Where a scrap grab's tine turns on its hinge, a 105 mm hub passes through a steel side plate 20 mm thick and brings up to 65 kN into it as the grab closes, with twisting when one edge of the tine catches, and about 105 kN when the cylinder holds the open tine against its stop; a reinforcement is wanted on the plate's outer face. From the hinge axis, the plate is rounded to a radius of 90 mm, and the cylinder pushes on it at 488 mm outward and 163 mm down. The hub's end stands 22 mm out from the plate's face and a fixed bracket 27 mm, so the reinforcement must stay behind the hub's end; 560 a year.

The open stop gives the greatest load: the cylinder pulls with 46 kN at 496 mm from the hinge, and the stop bar answers at about 88 mm with some 260 kN. Less what the cylinder's pull takes off, the hinge bears about 210 kN, 105 kN a side. The plate alone bears the hub with 105,000 / (105 × 20) = 50 MPa. A second 20 mm of S355 halves that, stays 2 mm behind the hub's end and leaves 7 mm to the bracket.

A plain ring would do for the bearing pressure, but all its weld would lie close round the hub. I draw it out into a tail toward the cylinder's point of push, with an end radius of 40 mm at 200 mm outward and 80 mm down. The outline to be welded grows from 515 to about 820 mm and carries the force further into the plate.

Round the hub the radius is 82 mm, which leaves an 8 mm ledge on the side plate for the fillet weld. The flat outline is laser cut, with a hole 0.3 mm larger than the hub.

Only 2 mm of hub stand out, half of that chamfer, too little for a fillet that brings the doubler its half of the load. So the hole's outer edge has a bevel of 8 mm at 45°, milled after cutting and filled with weld no higher than the hub's end. With 2 mm taken off for the root, a 6 mm throat carries 52.5 kN round the hub's 330 mm with about 27 MPa. The outline is the same on both sides of the line from hinge to tail, so one part serves both sides of the tine: it is turned over for the other side, and the bevel always faces outward.

The model, in OpenSCAD:

```openscad
// Doubler.

$fn = 192;
eps = 0.01;

WELD_GAP = 0.15;
DOUBLER_T = 20;
DOUBLER_R = 82;
DOUBLER_END = [200, -80];
DOUBLER_END_R = 40;
DOUBLER_BEVEL = 8;                          // the groove for the weld to the hub
HUB_D = 105;

module outline() {
    hull() {
        circle(DOUBLER_R);
        translate(DOUBLER_END) circle(DOUBLER_END_R);
    }
}

module hub_hole() {
    r = HUB_D / 2 + WELD_GAP;
    rotate_extrude()
        polygon([
            [0, -eps],
            [r, -eps],
            [r, DOUBLER_T - DOUBLER_BEVEL],
            [r + DOUBLER_BEVEL + eps, DOUBLER_T + eps],  // on the outer face; turned over for the tine's other side
            [0, DOUBLER_T + eps]
        ]);
}

module doubler() {
    difference() {
        linear_extrude(DOUBLER_T) outline();
        hub_hole();
    }
}

doubler();
```
